This plate is the floor of a folding six-rotor drone's hub. Datum: hub centre, x along the two fixed arms; mm.

- Fixed arms, M2.5 screws: (±65, 0), (±94, ±8.4).
- Four folding arms pivot on 3.97 bushes at radius 65, 60° off x, and swing 60° until parallel to x. The plate stops them at both ends.
- Each folding arm carries two more such bushes, 29 out from its pivot and 8.4 either side, and an M3 lock screw 37 out. The screw enters from below, open and folded.
- Other M2.5 screws: (0, 0), (±22.5, ±22.5), (±10, ±56.3). Accessories: (±28, ±28), (±31.5, 0), (±50, ±30), (0, ±96).
- Leads 12 thick pass on both axes, 19.5 out; 16 wide straps at y = ±39.
- Loads: 28 N thrust 335 from each pivot; 453 N sideways on a lock screw.
- Locked motor play: 1 at most.
- Outdoor use; 300 a year.

Play at the motor decides the fits. It is nine times the play at the lock, so the lock holes are reamed to 3.03 mm and the pivots to 4.00 mm. With a lock screw of 3.00 mm over its crests, that gives 0.03 × 335 / 37 + 0.03 × 298 / 37 = 0.5 mm. A standard M3 thread (6g) may measure only 2.87 mm; the play is then 0.16 × 335 / 37 + 0.03 × 298 / 37 = 1.7 mm, which misses the limit. So the screw's crests must be held to 2.97 to 3.00 mm; at 2.97 mm the play is 0.8 mm. Small chamfers underneath lead the lock screws and the pivot bushes in.

The sheet is 1.5 mm 7075-T6, laser-cut, with the close fits machined afterwards. Under 453 N the lock hole's wall bears 453 / (3 × 1.35) = 112 MPa, well below yield at about 480 MPa.

One arc slot per arm takes both outer bushes. It is 4.1 mm wide, so they share the thrust's moment with the pivot, and its ends are the stops.

The outline is a hexagon 203 mm across its flats, with its corners cut off to 216 mm across. Windows with rounded corners take out weight between the load paths.

CAD program (build123d, mm):

```python
"""Lower hub plate."""

from math import atan2, cos, degrees, hypot, radians, sin
from build123d import *

HUB_T = MOUNT_T = 1.5
CLEAR = 2.7
LEAD_IN = 0.3
CORNER = 1.5  # least inside radius of a window
GUIDE_Y = 8.4
HUB_FLAT, HUB_TIP, HUB_CORNER = 101.5, 108, 8
ARM_PITCH = FOLD = 60
PIVOT_R = 65
PIVOT_X, PIVOT_Y = PIVOT_R * cos(radians(ARM_PITCH)), PIVOT_R * sin(radians(ARM_PITCH))
GUIDE_X, LOCK_X = 29, 37  # from the pivot, along the arm
ARM_WINDOW = [(57.5, 12.5), (102, 12.5), (78, 54)]
ARM_SLOT_X, ARM_SLOT_L, ARM_SLOT_W = 81, 20.5, 7.5
SIDE_WINDOW = [(-11.5, 79), (0, 59), (11.5, 79)]
LOWER_SLANT = [(7, 62), (17, 62), (25, 79), (15, 79)]  # ends short of the screws at (±10, ±56.3)
RIM_WINDOW = [(27.5, 85), (37, 90.5), (27.5, 96)]
WINDOW_CORNER = 2.5
STRAP_Y, STRAP_L, STRAP_W = 39, 20, 3.5
WIRE_HOLE_R, WIRE_HOLE_D = 19.5, 15
SPARE_HOLES = [(31.5, 0), (50, 30), (0, 96)]
FIXED_ARM_SCREWS = [(PIVOT_R, 0), (PIVOT_R + GUIDE_X, GUIDE_Y)]
BUSH_HOLE = 4
ARC_SLOT = 4.1  # milled close, so that the outer bushes share the thrust's moment with the pivot's
LOCK_HOLE = 3.03  # reamed in one set-up with the pivot; locked by a screw of 3.00 over its crests, the motor has 0.5 of side play
TRAY_POST_X = 10
DECK_POST_AT = 28
BOARD_SCREW_AT = 22.5


def quartered(*points):
    """The points with their mirror images in both axes."""
    return sorted({(i * x + 0.0, j * y + 0.0) for x, y in points for i in (1, -1) for j in (1, -1)})


def polar(r, angle):
    return r * cos(radians(angle)), r * sin(radians(angle))


def rounded(points, radius):
    """A polygon with round corners, its face looking up."""
    turning = sum(a[0] * b[1] - b[0] * a[1] for a, b in zip(points, [*points[1:], points[0]]))
    with BuildSketch() as shape:
        Polygon(*(points if turning > 0 else points[::-1]), align=None)
        fillet(shape.vertices(), radius)
    return shape.sketch


def hub_pattern(slant):
    """The outline with its windows, slots and holes, all but the screw holes at (±22.5, ±22.5) and (±10, ±56.3)."""
    guide_r = hypot(GUIDE_X, GUIDE_Y)
    guide_angle = degrees(atan2(GUIDE_Y, GUIDE_X) - (ARC_SLOT - BUSH_HOLE) / 2 / guide_r)
    with BuildSketch() as quarter:
        for window, radius in ((ARM_WINDOW, WINDOW_CORNER), (RIM_WINDOW, WINDOW_CORNER), (slant, CORNER)):
            add(rounded(window, radius))
        with BuildLine(mode=Mode.PRIVATE):
            track = CenterArc((PIVOT_X, PIVOT_Y), guide_r, -guide_angle, FOLD + 2 * guide_angle)
        SlotArc(track, ARC_SLOT)
        with Locations((PIVOT_X, PIVOT_Y)):
            Circle(BUSH_HOLE / 2)
            with Locations(polar(LOCK_X, 0), polar(LOCK_X, FOLD)):
                Circle(LOCK_HOLE / 2)
        mirror(about=Plane.YZ)
        add(rounded(SIDE_WINDOW, WINDOW_CORNER))
        with Locations((0, STRAP_Y)):
            SlotOverall(STRAP_L, STRAP_W)
    with BuildSketch() as plate:
        RegularPolygon(HUB_FLAT, 6, major_radius=False)
        RegularPolygon(HUB_TIP, 6, major_radius=False, rotation=ARM_PITCH / 2, mode=Mode.INTERSECT)
        fillet(plate.vertices(), HUB_CORNER)
        for turn in (0, 180):
            add(quarter.sketch, rotation=turn, mode=Mode.SUBTRACT)
        with Locations(*quartered((ARM_SLOT_X, 0))):
            RectangleRounded(ARM_SLOT_L, ARM_SLOT_W, CORNER, mode=Mode.SUBTRACT)
        with PolarLocations(WIRE_HOLE_R, 4):
            Circle(WIRE_HOLE_D / 2, mode=Mode.SUBTRACT)
        with Locations(*quartered((0, 0), *FIXED_ARM_SCREWS, (DECK_POST_AT, DECK_POST_AT), *SPARE_HOLES)):
            Circle(CLEAR / 2, mode=Mode.SUBTRACT)
    return plate.sketch


def rims(face, *diameters):
    """The edges of the face's holes of these diameters."""
    return face.edges().filter_by(GeomType.CIRCLE).filter_by(lambda e: e.is_closed and round(2 * e.radius, 2) in diameters)


with BuildPart() as plate:
    extrude(hub_pattern(LOWER_SLANT), HUB_T)
    with Locations(*quartered((BOARD_SCREW_AT, BOARD_SCREW_AT), (TRAY_POST_X, PIVOT_Y))):
        Hole(CLEAR / 2)
    chamfer(rims(plate.faces().sort_by(Axis.Z)[0], BUSH_HOLE, LOCK_HOLE), LEAD_IN / 2)

result = plate.part
```
